The front axle of a small outdoor robot vehicle rocks on a pin that runs fore and aft. This part hangs from the steel frame and holds one end of the pin; a second one holds the other end.

- The pin is 12 mm across. The outer faces of the two parts are 70 mm apart, and the axle's bushed boss between them is 57.4 mm long.
- Measured from the pin's axis, the frame offers a flat steel underside 114 mm above, and steel side plates 134 mm to the left and right.
- A screw head 18 mm across or an M10 nut bears on the outer face.
- Each part carries up to 300 N upward, and three times that in shocks. When the drives push one wheel against a kerb, it also takes 310 N fore and aft and 2.7 kN sideways. When one wheel strikes a kerb at full speed, these become 1.2 kN and 10.4 kN.
- The two holes must line up once the frame is finished.
- 80 are needed a year.

The frame is steel and offers three edges to weld to, so this is a flat 6 mm S355 plate, laser-cut, with no bends. Two of them leave 58 mm between their inner faces, 0.6 mm more than the boss.

The fore-and-aft push sets the shape, because it bends the plate across its thin side. The tongue is 28 mm wide at the foot and widens to 90 mm at 72 mm above the pin. There the stress is 310 × 72 / (90 × 6² / 6) = 41 MPa, and the sideways load adds 2,700 × 72 / (6 × 90² / 6) = 24 MPa. Above that the plate spreads to the full width of the frame, so the load enters both side plates and the underside through long welds.

A kerb at full speed sets the steel. It gives 1,200 × 72 / (90 × 6² / 6) = 160 MPa and 10,400 × 72 / (6 × 90² / 6) = 92 MPa, together 252 MPa. S235 yields at 235 MPa, so the tongue would stay bent. S355 yields at 355 MPa, 1.4 times the load, and can be welded to the frame in the same way. 

The sideways load at full speed presses on the hole with 10,400 / (12 × 6) = 144 MPa. Welding would pull two finished holes out of line, so the 12.2 mm holes are drilled together through the welded frame.

The model, in FreeCAD:

```python
"""Pivot plate, of S355 steel. z = 0 on the ground, so the pin's axis lies at y = 0, z = 160."""

from math import sin, tan

import FreeCAD as App
import Part
from FreeCAD import Vector

SEAM = 0.1
PLATE = 6.0
TYRE_D = 320
AXLE_Z = TYRE_D / 2
FRAME_Y = 140  # half the width
FRAME_TOP = 280
FRAME_IN = FRAME_Y - PLATE
BUSH = (12, 18, 12, 24, 3)  # bore, outside, length, flange, flange thickness


def polygon(points, corners):
    """A flat face through points in space; a corner's number is its radius."""
    stops = []
    for before, here, after, size in zip(points[-1:] + points, points, points[1:] + points[:1], corners):
        if size == 0:
            stops.append((here, None, here))
            continue
        a, b = (before - here).normalize(), (after - here).normalize()
        half = a.getAngle(b) / 2
        leg = size / tan(half)
        crown = here + (a + b).normalize() * (size / sin(half) - size)
        stops.append((here + a * leg, crown, here + b * leg))
    edges = []
    for (start, crown, end), (following, _, _) in zip(stops, stops[1:] + stops[:1]):
        if crown is not None:
            edges.append(Part.Arc(start, crown, end).toShape())
        edges.append(Part.LineSegment(end, following).toShape())
    return Part.Face(Part.Wire(edges))


def both_sides(points):
    """An outline that is symmetric about its v axis, from its right half."""
    return points + [(-p[0], *p[1:]) for p in points[::-1] if p[0]]


w, top = FRAME_IN - SEAM, FRAME_TOP - PLATE
outline = both_sides([(14, AXLE_Z - 15, 12), (45, 232, 20), (w, 245, 0), (w, top, 0)])
profile = polygon([Vector(0, y, z) for y, z, _ in outline], [corner for _, _, corner in outline])
plate = profile.extrude(Vector(PLATE, 0, 0))
bore = Part.makeCylinder((BUSH[0] + 0.2) / 2, PLATE + 2, Vector(-1, 0, AXLE_Z), Vector(1, 0, 0))

result = plate.cut(bore)
Part.show(result)
```
